The lifting stage of a monitor arm is a parallelogram. This part is its upper side and also takes the gas spring's push.

Datum: the rear pivot, x toward the front pivot, z up, y = 0 in the middle.

- Pivots at x = 0 and 280. At each end it straddles a tongue 28 mm wide, on flanged bushes 10 mm outside and 5.5 long, with 1 mm flanges inside. Each bush bears up to 850 N.
- It swings from 34 degrees below level to 50 above. The tongues are round about the pivots, 15.5 mm in radius at the middle, and pass under the link's top. Measured up from level ahead, the elbow's body begins at 126 degrees about the rear pivot, and the head's body reaches up to 68 degrees about the front one.
- Sprung washers 16 mm across press on the outside at the front pivot.
- Gas spring: an 8 mm pin at x = 216, z = -1, through an eye 16 mm across and 8 thick. Push up to 920 N. Its 18 mm tube runs back toward the rear pivot.
- The lower link's rim stands 9.3 mm above its own pivot line. The two must meet, as stops, when the pivot lines are 18.6 mm apart.
- Side covers snap into 8 mm holes through 3 mm walls, at x = 45, 140 and 240, z = 0.
- A monitor turned sideways twists it with 10 N m.
- 20,000 a year.

The spring has to lie inside the link, so the section is a channel, open below, 40 mm wide under a round crown. With 3 mm walls it has 34 mm of room inside for the 18 mm tube. The crown joins the sides over nearly the whole length and stiffens them against the twist.

All of this is one A380 die casting, with 1.5 degrees of draft on the sides, which are widest outside at the pivot line. The rim lies 9.3 mm below the pivot line and so meets the lower link's rim at 18.6 mm.

At the ends the sides thicken inward into ears. Their inner faces are milled 30.3 mm apart, which leaves room for the 28 mm tongue and two 1 mm flanges. The front ears are also milled outside, to give the sprung washers a flat face.

Two lugs, about 4 mm thick, stand 9 mm apart beside the spring's eye. They hold the pin close to its load; carried by the outer walls alone it would bend far more. Pivot, pin and cover holes are machined through both sides.

The model, in CadQuery:

```python
"""Upper link."""

from math import cos, radians, sin, tan
import cadquery as cq

R = 20  # post, arms, elbow and head all share one 40 mm section
DRAFT = 1.5
STUD_HOLE = 8
LINK, LINK_GAP, LOWEST, HIGHEST = 280, 25, -34, 50
RIM = LINK_GAP * cos(radians(HIGHEST - LOWEST) / 2) / 2  # the links' rims meet at both ends of the travel
EAR, CROWN, HUB = 12, 19, 15.5
CROWN_ENDS = (74, 104)  # angles about the rear and front pivots at which the upper link's crown ends
UPPER_WEB = (3.5, LINK - 3)
LINK_WALL = 3
CHEEK = 14
BUSH_D = 10
EAR_IN, EAR_PAD, EAR_FACED = CHEEK + 1.15, 27, 9  # the ears' inner faces: from the middle, length, and milled height
SPRUNG_SEAT = R - 0.3
EAR_CUTTER = 12.7
STUDS = [(x, 0) for x in (45, 140, 240)]
GAS_T = 8
SPRING_PIN = (216, -1)
PIN_BORE = 8
SIDE = "XZ"  # side profiles are drawn here: x ahead, y up


def polar(r, angle):
    return r * cos(radians(angle)), r * sin(radians(angle))


def cross_holes(points, diameter):
    """Cutters for holes right across a link, at points of its side profile."""
    return cq.Workplane(SIDE).pushPoints(points).circle(diameter / 2).extrude(R + 1, both=True)


def arch(half, shoulder, crown, bottom, lean):
    """The section of a link: leaning sides under a round crown."""
    top = half - shoulder * tan(radians(DRAFT))
    foot = half + lean * bottom * tan(radians(DRAFT))
    return (
        cq.Workplane("YZ", origin=(-R, 0, 0))
        .moveTo(top, shoulder)
        .threePointArc((0, crown), (-top, shoulder))
        .lineTo(-half, 0)
        .lineTo(-foot, bottom)
        .lineTo(foot, bottom)
        .lineTo(half, 0)
        .close()
    )


def channel(web):
    """The room inside a link, narrower at the ears; web: where the crown over it begins and ends."""
    room = arch(R - LINK_WALL, EAR - 2.2, CROWN - LINK_WALL, -RIM - 1, -1).extrude(LINK + 2 * R)
    for x in (web[0] - R, web[1] + R):
        end = cq.Workplane("XY", origin=(x, 0, -RIM - 1)).rect(2 * R, 2 * R - 7).extrude(2 * R, taper=DRAFT)
        room = room.union(end)
    length, width = 2 * EAR_PAD, 2 * (R - EAR_IN + 0.2)
    flare = 2 * (2 * R) * tan(radians(1))
    for x in (0, LINK):
        for y in (-R, R):
            pad = (
                cq.Workplane("XY", origin=(x, y, -RIM - 1))
                .rect(length, width)
                .workplane(offset=2 * R)
                .rect(length + flare, width + flare)
                .loft(ruled=True)
            )
            room = room.cut(pad)
    return room


def link(profile, web, machined):
    """A channel, open toward -z, with a pair of ears at each end."""
    part = arch(R, EAR, CROWN, -RIM, 1).extrude(LINK + 2 * R).intersect(profile).cut(channel(web))
    if machined:
        part = part.cut(cross_holes([(0, 0), (LINK, 0)], BUSH_D))
        part = part.cut(
            cq.Workplane("XY", origin=(LINK / 2, 0, EAR_FACED - 2 * R))
            .box(2 * LINK, 2 * EAR_IN, 2 * R, centered=(True, True, False))
        )
    return part


machined = True

rear = polar(R + 1, CROWN_ENDS[0])
front = polar(R + 1, CROWN_ENDS[1])
profile = (
    cq.Workplane(SIDE)
    .center(LINK / 2, 0)
    .slot2D(LINK + 2 * EAR, 2 * EAR)
    .extrude(R + 1, both=True)
    .union(
        cq.Workplane(SIDE)
        .polyline([(0, 0), (LINK, 0), (LINK + front[0], front[1]), rear])
        .close()
        .extrude(R + 1, both=True)
    )
)
upper = link(profile, UPPER_WEB, machined)

# lugs beside the gas spring's eye
lugs = (
    cq.Workplane("XY", origin=(0, 0, -RIM + 1))
    .pushPoints([(SPRING_PIN[0], side * (GAS_T / 2 + 2.6)) for side in (-1, 1)])
    .placeSketch(cq.Sketch().rect(18, 4).vertices().fillet(1))
    .extrude(RIM + HUB + 0.5, taper=-1)
)
upper = upper.union(lugs)

if machined:
    upper = upper.cut(
        cq.Workplane("XY", origin=(LINK + EAR, 0, EAR_FACED))
        .rarray(1, 2 * SPRUNG_SEAT + EAR_CUTTER, 1, 2)
        .slot2D(2 * (EAR + EAR_FACED) + EAR_CUTTER, EAR_CUTTER)
        .extrude(-2 * R)
    )
    upper = upper.cut(cross_holes(STUDS, STUD_HOLE))
    upper = upper.cut(cross_holes([SPRING_PIN], PIN_BORE))

result = upper
```
